A lock nut on an M10 x 1 steel journal is held by an M3 x 3 set screw. Design the small pad that goes between the screw and the journal's thread, so that the thread is gripped but not marked.

The pad sits in a radial hole in the nut. Measured outward from the crest of the journal's thread, the hole is reamed to 2.5 mm up to 0.75, then tapped M3 with the same 2.5 core up to its mouth at 4.5. The set screw must not stand out of the mouth. Tightened to 0.5 Nm, it pushes with about 830 N.

The nut is shipped loose, and the pad must neither fall out nor block the thread before the nut is fitted. We need 3,000 a year, for dry workshops.

The pad has to be softer than the steel thread, so it is brass C360, turned and parted off from rod, then tumbled.

With the 3 mm screw flush at the mouth, 4.5 - 3 = 1.5 mm is left, and that is the pad's length. It then stops just at the thread's crest, and the nut still goes on freely.

A loose pad could drop into the nut's bore during shipping. I make it 2.52 mm in diameter, a light press in the 2.5 mm hole, with a 0.1 mm chamfer on the inner end to start it. The set screw later pushes it on through this fit. I estimate that this takes 200 to 350 N, so at least 480 N of the 830 N reaches the thread; a test should confirm it.

The thread's crests touch only a small part of the pad's end, so the brass yields there and the steel isn't marked.

CAD program (OpenSCAD, mm):

```openscad
// Set piece. z points outward along the hole; z = 0 is the end under the set screw,
// 1.5 mm out from the crest of the journal's thread.

$fn = 96;

SET_D = 3;
SET_PITCH = 0.5;
SET_CORE = SET_D - SET_PITCH;
// a light press fit, which the set screw pushes on
PAD_D = SET_CORE + 0.02;
PAD_L = 1.5;
PAD_EDGE = 0.1;

module pad() {
    rotate_extrude()
        polygon([
            [0, -PAD_L],
            [PAD_D / 2 - PAD_EDGE, -PAD_L],
            [PAD_D / 2, -PAD_L + PAD_EDGE],
            [PAD_D / 2, 0],
            [0, 0]
        ]);
}

pad();
```
